- The hub carries the front wheel of a rubber track and turns on a fixed axle at up to about 125 rpm.
- Datum: the wheel's middle plane. A 25 mm thick steel disc with a 100.4 mm bore sits centrally on the hub, permanently fixed.
- Inside: two 30207 taper roller bearings, 72 mm outside diameter and 18.25 mm wide, one toward each end, backs of the outer rings inward.
- Outside each bearing: a 50 × 72 × 8 mm shaft seal.
- The fork's legs stand 69 mm either side of the datum.
- Load: 28 kN from the track spring, 43 kN when a stone is caught, shared by both bearings.
- Mud and water; grease for life.
- 120 a year.

Both bearings need round, aligned seats in a part that is also welded. So I turn the hub from S355 tube, weld the disc on, and only then bore both seats.

The outside is 100 mm to suit the disc, and the length is 130 mm, which leaves 4 mm to each leg of the fork. Each seat is bored to 71.98 mm for a press fit, because the outer ring turns under a load that keeps its direction. It runs 29.25 mm deep: 18.25 for the bearing and 11 for the seal, which sits flush with the end and 3 mm clear of the bearing. Seal and bearing share one diameter, so one boring pass makes both.

Between the seats the bore narrows to 65 mm. That gives each outer ring a 3.5 mm shoulder, leaves a 17.5 mm wall under the disc's weld, and makes room for grease.

The part in CadQuery (millimetres):

```python
"""Idler hub. Packed with grease between its seals."""

import cadquery as cq

IDLER_BEARING = (35, 72, 18.25)
SEAL_ROOM = 11
IDLER_HUB_D = 100
IDLER_HUB_L = 130

_, outside, width = IDLER_BEARING
seat = outside - 0.02  # N7: the outer ring turns
bore = outside - 7
depth = SEAL_ROOM + width  # the bearings lie recessed behind the seals

result = (
    cq.Workplane("XY")
    .cylinder(IDLER_HUB_L, IDLER_HUB_D / 2)
    .edges("%CIRCLE")
    .chamfer(1)
    # a bearing seat at each end of the bore
    .faces(">Z")
    .workplane(origin=(0, 0, 0))
    .cboreHole(bore, seat, depth)
    .faces("<Z")
    .workplane(origin=(0, 0, 0))
    .cboreHole(bore, seat, depth)
    # lead-in chamfers at the mouths of the seats
    .faces("<Z or >Z")
    .edges(cq.selectors.RadiusNthSelector(0))
    .chamfer(0.5)
)
```
